Hair creeps up the spindle of a robot vacuum's side brush and into its plain bearing. Design a seal for that place.

The spindle is upright, 6.9 mm across here, and turns at 160 rpm. The fixed gear case ends above in a flat nose, 10.9 across, round the spindle. The brush's hub, 8.9 across at its top, turns with the spindle 1.5 mm below that nose. A fixed hole in the bottom cover, 14.6 across, surrounds the gap.

The drive has only 0.04 N m, so drag counts. The seal has to go on from below after the cover is fitted, and the owner may take it off with the brush. It meets dust, hair and some damp. 600,000 a year, two to a robot.

At 160 rpm, with little torque to spare, a rubber lip would cost drag and a mould. A ring of felt catches fibres, runs dry and needs no exact fit, so it is cut from sheet with a steel-rule die.

It is 1.5 mm thick and just fills the gap. It isn't squeezed, so it hardly brakes the brush. The 7.2 hole slips over the 6.9 spindle without tools. The outside is 14 mm: it covers the whole 10.9 nose and leaves 0.3 mm to the hole in the cover, so hair finds only a narrow ring past the felt.

Felt wears and fills with dust. Nothing fixes it to the brush, so it may stay on the spindle when the brush is pulled off; it then has to be lifted off separately, and costs little to replace.

CAD program (CadQuery, mm):

```python
"""Felt washer."""

import cadquery as cq

result = cq.Workplane("XY").circle(14 / 2).circle(7.2 / 2).extrude(1.5)
```
